A sprung arm with a roller centres a ratchet wheel at each step. This bracket hangs the arm and its spring under a fixed tray.

Datum: wheel axis, x through the seated roller; heights are below the tray.
- Tray: M4 clearance holes at (53.5, 1), (53.5, −9), screws reaching 6 mm through; 3.03 reamed holes at (60.5, 1), (60.5, −14).
- Arm: 9 wide, 5.8 thick, top face 15.3 down; pivots on a 4 × 6 shoulder screw, M3, at (54, −16). Seated, its outer side is at x = 58.3 beside the roller.
- The roller rises 0.7 outwards over each tooth; the arm must not swing much further.
- Spring: 4.2 across, 17.2 free, 2 N/mm. It stands on the arm at x = 57.3, y = 0, 18.2 down, and presses it towards the wheel with 8.5 N, adjustable.

Make 60 a year.

The arm's pivot and the spring's seat belong on one piece, so their distance can't shift. It is an L milled from an aluminium 6061-T6 block, 30 × 27 × 23 mm, with one straight step to cut.

The step leaves a 15.2 mm deep top that takes the two M4 threads, two pressed 3 mm dowels and, from below, the M3 thread for the pivot. The arm swings under it with 0.1 mm to spare.

The leg starts at x = 60, 1.7 mm outside the seated arm: room for the 0.7 mm lift, then a stop. It is 18 mm thick because the spring works inside it. A 5 mm bore guides the spring, and an M6 thread 11 mm deep from the outer face takes a set screw and lock nut.

For 8.5 N the spring is pressed 8.5/2 = 4.2 mm to 13 mm long, which puts the screw's tip at x = 70.3, well inside the thread.

CAD program (CadQuery, mm):

```python
"""Detent holder."""

from math import radians, tan
import cadquery as cq

PITCH = {3: 0.5, 4: 0.7, 5: 0.8, 6: 1, 8: 1.25}
DOWEL_D = 3
PRESS = 0.02
DECK_Z = 5  # names in _Z are heights above a level 106 below the tray; the part itself has z = 0 at the tray's underside, BOSS_Z
TRAY_Z = DECK_Z + 105
BOSS_H = 4
BOSS_Z = TRAY_Z - BOSS_H
RATCHET_T = 3
RATCHET_Z = DECK_Z + 76
LEG_H = 6
PAWL_T = 5.8
RATCHET_MID = RATCHET_Z + RATCHET_T / 2
ROLLER_W = 4
ROLLER_BOSS_H = 0.4
ARM_X = 54
ARM_L = 16
ARM_Z = RATCHET_MID + ROLLER_W / 2 + ROLLER_BOSS_H + PAWL_T / 2
HOLDER_IN, HOLDER_LEG, HOLDER_OUT, HOLDER_FRONT, HOLDER_BACK, HOLDER_H, HOLDER_BORE = 48, 60, 78, -21, 6, 23, 5
HOLDER_SCREWS, HOLDER_DOWELS = [(53.5, 1), (53.5, -9)], [(60.5, 1), (60.5, -14)]
HOLDER_STEP = ARM_Z + LEG_H / 2 - BOSS_Z
HOLDER_TAP = (4, 7.5, 10)
PIVOT_TAP = (3, 6, 7.5)
FRAME_DOWEL_DEPTH = 5
DETENT_TAP_DEPTH = 11


def sink(places, *steps):
    """A cutter at each place, given as (diameter, depth) steps along its -z."""
    points = [(0, 0), *((d / 2, -depth) for d, depth in steps)]
    cutter = cq.Workplane("XZ").polyline(points).close().revolve(360, (0, 0, 0), (0, 1, 0)).val()
    return places.eachpoint(lambda place: cutter.moved(place))


def point(d):
    """Length of a 118 degree drill's point."""
    return d / 2 / tan(radians(59))


def drilled(places, d, depth, lead=0):
    return sink(places, (d + 2 * lead, 0), (d, lead), (d, depth), (0, depth + point(d)))


def tapped(places, d, depth, drill_depth, core=None):
    core = core or d - PITCH[d]
    return sink(places, (d, 0), (d, depth), (core, depth), (core, drill_depth), (0, drill_depth + point(core)))


screws = cq.Workplane("XY").pushPoints(HOLDER_SCREWS)
dowels = cq.Workplane("XY").pushPoints(HOLDER_DOWELS)
pivot = cq.Workplane(cq.Plane((ARM_X, -ARM_L, HOLDER_STEP), (1, 0, 0), (0, 0, -1))).pushPoints([(0, 0)])
detent = cq.Workplane("YZ", origin=(HOLDER_OUT, 0, ARM_Z - BOSS_Z)).pushPoints([(0, 0)])

# the arm swings in this step, and the leg stops it
step = cq.Workplane("XY", origin=(HOLDER_IN, HOLDER_FRONT, HOLDER_STEP - HOLDER_H)).box(
    HOLDER_LEG - HOLDER_IN, HOLDER_BACK - HOLDER_FRONT, HOLDER_H, centered=False
)

result = (
    cq.Workplane("XY", origin=(HOLDER_IN, HOLDER_FRONT, -HOLDER_H))
    .box(HOLDER_OUT - HOLDER_IN, HOLDER_BACK - HOLDER_FRONT, HOLDER_H, centered=False)
    .cut(step)
    .cut(tapped(screws, *HOLDER_TAP))
    .cut(drilled(dowels, DOWEL_D - PRESS, FRAME_DOWEL_DEPTH, 0.3))
    .cut(tapped(pivot, *PIVOT_TAP))
    .cut(tapped(detent, 6, DETENT_TAP_DEPTH, HOLDER_OUT - HOLDER_LEG, HOLDER_BORE))
)
```
